A small belt pulley on a gearmotor's shaft needs support at its free end, so that the belt doesn't bend the shaft. The support holds a flanged bearing, 8 × 16 × 5 with a 1.1 mm flange, already pressed on the pulley's stub. From the bearing's axis, three posts with M4 threads stand at (−35, −15), (−35, 15) and (13, 15), their ends level with the bearing's flange. The belt leaves toward −y and sweeps past (13, −15), so nothing can stand there. About 150 N reaches the bearing, toward −y. The place is dry, inside a robot's base, and 20 pieces are needed a year.

All three posts end in one plane, so a flat plate is enough: 3 mm 304, laser-cut, with only the bearing's seat reamed.

The seat is 16.02 mm. The plate slides over the bearing up to the flange, and retaining compound fills the play; nothing has to be pressed against the gearmotor. On 3 mm of seat, 150 N is only 3 MPa.

The outline follows the forces. A 13 mm radius leaves 5 mm of metal round the seat, and tapering arms run to 6 mm radii at the posts. The triangle between the bearing and the two left posts is filled, which stiffens the plate against a pull toward −y. The fourth corner stays empty for the belt.

The screw holes are 4.5 mm for M4. That lets the plate settle on the bearing before it is tightened, so it doesn't force the shaft aside.

CAD program (FreeCAD, mm):

```python
"""Steady plate."""

import math
import FreeCAD as App
import Part
from FreeCAD import Vector

CLEAR = {3: 3.4, 4: 4.5, 5: 5.5, 6: 6.6}  # clearance holes
SEAT_PLAY = 0.02
WORM_HOLES = [(x, y) for x in (-35, 13) for y in (-15, 15)]
WORM_PLATE_T = 3
STEADY_POSTS = WORM_HOLES[:2] + WORM_HOLES[3:]
F688 = (8, 16, 5)
STEADY_SEAT = F688[1] + SEAT_PLAY  # the bearing is pressed on its stub, and the plate slides over it up to the flange
HUB_R = F688[1] / 2 + 5
POST_R = 6


def polar(radius, degrees):
    return Vector(radius * math.cos(math.radians(degrees)), radius * math.sin(math.radians(degrees)), 0)


def touch(post, side):
    """Angle at which a tangent from the hub to a post touches both round ends."""
    heading = math.degrees(math.atan2(post.y, post.x))
    open_by = math.degrees(math.acos((HUB_R - POST_R) / post.Length))
    return heading + side * open_by


def arc(centre, radius, start, end):
    """Counterclockwise arc between two angles."""
    points = [centre + polar(radius, a) for a in (start, (start + end) / 2, end)]
    return Part.Arc(*points).toShape()


def holes(points, d):
    """Cutters for round holes through the plate."""
    return [Part.makeCylinder(d / 2, WORM_PLATE_T + 2, Vector(x, y, -1)) for x, y in points]


hub = Vector(0, 0, 0)
low_left, top_left, top_right = [Vector(x, y, 0) for x, y in STEADY_POSTS]

bottom = touch(low_left, 1)
right = touch(top_right, -1)
top = touch(top_right, 1)
left = touch(top_left, -1)

# the two upper tangents meet in an inner corner above the hub
corner = polar(HUB_R / math.cos(math.radians((top - left) / 2)), (top + left) / 2)

outline = Part.Wire([
    arc(hub, HUB_R, bottom, right),
    Part.makeLine(hub + polar(HUB_R, right), top_right + polar(POST_R, right)),
    arc(top_right, POST_R, right, top),
    Part.makeLine(top_right + polar(POST_R, top), corner),
    Part.makeLine(corner, top_left + polar(POST_R, left)),
    arc(top_left, POST_R, left, 180),
    Part.makeLine(top_left + polar(POST_R, 180), low_left + polar(POST_R, 180)),
    arc(low_left, POST_R, 180, bottom + 360),
    Part.makeLine(low_left + polar(POST_R, bottom), hub + polar(HUB_R, bottom)),
])

plate = Part.Face(outline).extrude(Vector(0, 0, WORM_PLATE_T))
for hole in holes([(0, 0)], STEADY_SEAT) + holes(STEADY_POSTS, CLEAR[4]):
    plate = plate.cut(hole)

result = plate
Part.show(result)
```
